A probe holder hangs between two links on round pins. To change holders, an inspector frees each pin by hand, without tools.

Distances are from the pin's axis, along the screw.
- Pin: 10 mm diameter, stainless, plain.
- Link: aluminium, M4 thread from 5 to 11 mm, pointing square at the pin.
- The holder's frame stands beside the screw, its face 17.5 mm from the screw's axis. It rises 23 mm above the pin's axis, so a gloved hand can only grip above that.
- The pin must not creep under 50 N along its axis, as the holder is pushed sideways.
- Coupling water runs over it all day.
- 120 a year.

Fingers put about 0.3 N m on a 17 mm knurled head. On M4 that presses with 0.3 / (0.2 x 0.004) = 375 N. The pin is gripped between the screw's point and the far side of its hole, so at a friction of 0.15 it holds 2 x 0.15 x 375 = 112 N, twice what is asked.

The head has to clear the frame. A plain stem, 8 mm thick and 11 long, lifts its underside to 28 mm from the pin's axis, 5 mm above the frame. Without the stem it would sit at 17 mm, down beside the frame where a glove doesn't fit.

The point is a short dog, 2.9 mm across, and the link's thread is 3.2 mm at its narrowest. If the dog's end spreads a little against the pin, it still comes out without spoiling the thread. It may leave a mark on the pin. About 4.5 mm of thread is engaged when tight.

It is turned from 303 stainless because it is always wet. The head is turned and knurled on the bar, then held for the shank and its thread.

CAD program (CadQuery, mm):

```python
"""Lock screw."""

import cadquery as cq

PITCH = {3: 0.5, 4: 0.7, 5: 0.8, 6: 1, 8: 1.25, 10: 1.5}
LOCK_D = 17
LOCK_H = 7
LOCK_L = 30
LOCK_STEM = 11


def spun(outline):
    """The solid that an outline of (diameter, z) sweeps about z."""
    return (
        cq.Workplane("XZ")
        .polyline([(d / 2, z) for d, z in outline])
        .close()
        .revolve(360, (0, 0, 0), (0, 1, 0))
    )


def thumb_screw(d, length, head_d, head_h, dog, stem=0):
    """A knurled screw whose dog point stands on z = 0; a plain stem may lift the head."""
    core, under = d - 1.6 * PITCH[d], length - head_h
    shank = [
        (0, 0),
        (core, 0),
        (core, dog),
        (d, dog + 0.8 * PITCH[d]),
        (d, under - stem - 3),
        (core, under - stem - 3),
        (core, under - stem),
    ]
    collar = [(2 * d, under - stem), (2 * d, under)] if stem else []
    head = [
        (head_d - 2, under),
        (head_d, under + 1),
        (head_d, length - 1),
        (head_d - 2, length),
        (0, length),
    ]
    return spun(shank + collar + head)


def make_lock_screw():
    screw = thumb_screw(4, LOCK_L, LOCK_D, LOCK_H, 1, LOCK_STEM)
    return screw.cut(spun([(0, LOCK_L), (7, LOCK_L), (0, LOCK_L - 3.5)]))


result = make_lock_screw()
```
